- Holds one gearmotor upright between the two decks of a small robot, and keeps the decks apart.
- Datum: the midpoint between the gearmotor's two M3 screws. These lie 17.5 mm apart on a vertical line and pass through the part into nuts.
- Decks: 1.5 mm thick, inner faces 11.5 mm above and below the datum. Each has two slots, 5.1 mm long and 1.7 mm wide, centred 4.95 mm to either side. The decks are screwed together elsewhere, on two standoffs 23 mm long.
- The gearmotor's flat side lies against one face.
- Load: the wheel pushes up with 13.5 N, 20.5 mm to one side of the datum and 28 mm outboard. Stall torque is 0.08 N m.
- Nothing may stand out beyond the decks' outer faces.
- The kit is cheap, and 40,000 of these are needed a year.

Because the decks are screwed together anyway, they can trap this part, and it needs no bend, flange or thread. It is a flat blank of 1.5 mm 5052-H32, stamped and anodised, 14.8 mm wide and 26 mm high.

Each end has two tabs, 4.9 mm wide, which leave 0.2 mm of play in their slots and end flush with the deck. Their corners are cut back 0.3 mm so that they find the slots. The 5 mm shoulder between each pair bears on the deck and holds the 23 mm gap here, as the standoffs do elsewhere.

The two holes are 3.1 mm, with 1.2 mm of metal between each and its shoulder.

The outboard wheel load makes 13.5 x 28 = 378 N mm, or 15 N at each deck, 24.5 mm apart. At a hole, 3.5 mm from the deck's middle, that bends a section of 11.7 x 1.5 mm to 12 MPa.

CAD program (CadQuery, mm):

```python
"""Motor bracket, drawn lying flat: the origin is the datum, on one face, and y is vertical in the robot."""

import cadquery as cq

SHEET = 1.5
DECK_GAP = 23
BRACKET_W = 14.8
TAB_W = 4.9
TAB_PITCH = 9.9
TAB_LEAD = 0.3
BOLT_PITCH = 17.5
BOLT_HOLE = 3.1


def both_sides(*points):
    return [(x, side * y) for x, y in points for side in (1, -1)]


def bracket_corners():
    """The bracket's outline: a tab at each corner, with a lead-in, and a shoulder between each two."""
    end, notch = DECK_GAP / 2 + SHEET, (TAB_PITCH - TAB_W) / 2
    quarter = [(BRACKET_W / 2, end - TAB_LEAD), (BRACKET_W / 2 - TAB_LEAD, end), (notch + TAB_LEAD, end), (notch, end - TAB_LEAD), (notch, DECK_GAP / 2)]
    half = quarter + [(-x, y) for x, y in reversed(quarter)]
    return half + [(-x, -y) for x, y in half]


bracket = (
    cq.Workplane("XY")
    .polyline(bracket_corners())
    .close()
    .pushPoints(both_sides((0, BOLT_PITCH / 2)))
    .circle(BOLT_HOLE / 2)
    .extrude(SHEET)
)

result = bracket
```
